Where the shaft of an immersed pump leaves the pressure chamber, this part steadies it and throttles the leak along it, which falls back into the tank. The shaft is 19.75 mm across and turns at 3,500 rpm; the steel housing has a 28 mm bore that runs 24 mm up from a flat shoulder, a 44 mm chamber below the shoulder, and a 3 mm pin that stands 2 mm into the bore, 14 mm above the shoulder. Fluorinated fluid at 0.95 MPa pushes from below, at −20 to 40 °C, the shaft may start dry, and 400 pieces are needed a year.

The bush must bear a shaft that may start dry, in a fluid that lubricates poorly. PTFE runs dry and withstands the fluid. At this number it is turned and bored from rod.

The body is 28.08 across, a press fit of 0.08. Cold undoes it: between 20 and −20 °C PTFE shrinks by 28 x 0.000103 x 40 = 0.12 more than steel. So the fit is not relied on.

- **Flange:** 36 across and 2 thick, below the shoulder. The pressure holds it there with up to 0.95 x 704 = 670 N.
- **Cross hole:** 3.4 wide, over the 3 pin, which keeps the bush from turning. The pin's tip stays 2 short of the bore.
- **Bore:** 20, which gives 0.25 of play before fitting. I estimate that the press fit and warm fluid close it by 0.15, still to be tested.
- **Length:** 26 in all, as a long narrow gap throttles the leak.

The part in OpenSCAD (millimetres):

```openscad
// Pump bush. Guides the shaft and throttles the leak along it. Cold loosens its press fit:
// the pressure holds it on its flange, and a pin keeps it from turning.
// The housing's shoulder lies at z = 66, and its bore runs up from there.

$fn = 96;

// chamfers: lead-ins, and edges that are only broken
EDGE = 0.5;
BURR = 0.3;

JOURNAL_D = 20;
BUSH_D = 28;
BUSH_Z = [66, 90];
BUSH_FLANGE = [36, 2];
BUSH_PIN = [3, 18];
BUSH_PIN_Z = 80;

roof = BUSH_Z[0];
top = BUSH_Z[1];
flange = BUSH_FLANGE[0];
t = BUSH_FLANGE[1];

module bush() {
    difference() {
        rotate_extrude()
            polygon([
                [JOURNAL_D / 2, roof - t + BURR],
                [JOURNAL_D / 2 + BURR, roof - t],
                [flange / 2 - BURR, roof - t],
                [flange / 2, roof - t + BURR],
                [flange / 2, roof],
                [(BUSH_D + 0.08) / 2, roof],
                [(BUSH_D + 0.08) / 2, top - 1],
                [(BUSH_D - 0.5) / 2, top],
                [JOURNAL_D / 2 + EDGE, top],
                [JOURNAL_D / 2, top - EDGE]
            ]);
        translate([0, 0, BUSH_PIN_Z])
            rotate([0, 90, 0])
                cylinder(d = BUSH_PIN[0] + 0.4, h = BUSH_D);
    }
}

bush();
```
